Conduits enter a floor-standing indoor transformer through either side wall, which also holds up half of a 60 N cover; 800 walls are needed a year. Measured from the floor pan's side face, at its underside and mid-depth, the pan has M6 nuts 15 up and 235 to front and rear, and conduits of 1-1/4 inch (44 mm opening) at mid-depth and 2 inch (63 mm) 188 to front and rear come in 70 up, any of which may stay unused. Front and rear panels lie 281 from mid-depth, with M6 screws 10 inward, 66 and 463 up, and their narrower tops pass 24.5 inward; the cover's underside is 668.5 up and its rim 2.1 outward, joined by a bend of 1.5 inner radius, with M6 screws 643 up at mid-depth and 235 to front and rear, and M6 guide screws for a dropped panel sit 538 up, 255 to front and rear.

The wall must be closed as delivered, yet open for whichever conduits the electrician chooses. Hence three knockouts, 63, 44 and 63 across, pushed about half through the sheet. A turret punch does that in the same setting as the holes; a laser would cut the discs free.

The sheet is 1.5 mm steel, 668 high, powder coated. Both upright edges fold in by 25. The folds stiffen a tall thin wall and give the front and rear panels a flat seat, and they stop 1 short of the panels' narrower tops.

Nine holes of 8.75 take clinch nuts for the panel, cover and guide screws, since 1.5 mm holds only one and a half turns of an M6 thread. The two lower holes are plain, 6.6, because there the nuts are in the floor pan.

The cover rests on the straight top edge, so its screws carry none of its weight. Two 5 mm holes in each folded edge are spare.

The part in CadQuery (millimetres):

```python
"""Side panel. Wall with both upright edges folded in. Origin: the middle of its lower edge, outside,
level with the floor pan's underside and 1.5 outward from its side face; the flanges point to -x. Heights named Z count from the floor, FOOT_H lower."""

import cadquery as cq

WIDTH, HEIGHT = 715, 760
DEPTH = 565  # over the front and rear panels
SKIN_T = 1.5
CLEAR_M6 = 6.6
CLINCH_HOLE = 8.75  # for a self-clinching nut M6 behind each screw
BODY_D = DEPTH - 2 * SKIN_T  # over the flanges that the panels lie on
FOOT_H = 90
SIDE_H = HEIGHT - 1.2 * SKIN_T - FOOT_H  # the cover's bends rest on the top edge
SIDE_FLANGE = 25
SIDE_SCREW_Y, SIDE_SCREW_Z = 235, 105
CONDUIT_Z = 160
CONDUITS = ((-188, 63), (0, 44), (188, 63))  # y and knockout for 2 and 1-1/4 inch conduit (UL 50)
KNOCKOUT_H = 0.7
EDGE_SCREW_X, EDGE_SCREW_Z = 346, (156, 553)
GUIDE_Y = 255
GUIDE_Z = 628
SPARE_HOLE, SPARE_Z = 5, (355, 588)  # in the side flanges, for the screws of a weather shield
COVER_SCREW_Y, COVER_SCREW_Z = (-SIDE_SCREW_Y, 0, SIDE_SCREW_Y), HEIGHT - 27
SIDES = (-1, 1)

EDGE_NUTS = [(EDGE_SCREW_X - WIDTH / 2, z - FOOT_H) for z in EDGE_SCREW_Z]
COVER_NUTS = [(y, COVER_SCREW_Z - FOOT_H) for y in COVER_SCREW_Y]
GUIDE_NUTS = [(side * GUIDE_Y, GUIDE_Z - FOOT_H) for side in SIDES]

wall = cq.Workplane("YZ")
wall_inside = cq.Workplane("YZ", origin=(-SKIN_T, 0, 0))
flanges = cq.Workplane("XZ", origin=(0, BODY_D / 2, 0))

panel = (
    cq.Workplane("XY", origin=(-SIDE_FLANGE, 0, 0))
    .box(SIDE_FLANGE, BODY_D, SIDE_H, centered=(False, True, False))
    .edges("|Z and >X")
    .fillet(2 * SKIN_T)
    .faces("<X or <Z or >Z")
    .shell(-SKIN_T)
)

panel = (
    panel.copyWorkplane(flanges)
    .pushPoints(EDGE_NUTS)
    .circle(CLINCH_HOLE / 2)
    .cutBlind(BODY_D)
    .copyWorkplane(wall)
    .pushPoints(COVER_NUTS + GUIDE_NUTS)
    .circle(CLINCH_HOLE / 2)
    .cutBlind(-SKIN_T)
    .copyWorkplane(flanges)
    .pushPoints([(EDGE_SCREW_X - WIDTH / 2, z - FOOT_H) for z in SPARE_Z])
    .circle(SPARE_HOLE / 2)
    .cutBlind(BODY_D)
    .copyWorkplane(wall)
    .pushPoints([(side * SIDE_SCREW_Y, SIDE_SCREW_Z - FOOT_H) for side in SIDES])
    .circle(CLEAR_M6 / 2)
    .cutBlind(-SKIN_T)
)

for y, d in CONDUITS:  # knockouts, pushed half through
    panel = (
        panel.copyWorkplane(wall_inside)
        .center(y, CONDUIT_Z - FOOT_H)
        .circle(d / 2)
        .extrude(-KNOCKOUT_H)
        .copyWorkplane(wall)
        .center(y, CONDUIT_Z - FOOT_H)
        .circle(d / 2)
        .cutBlind(-KNOCKOUT_H)
    )

result = panel
```
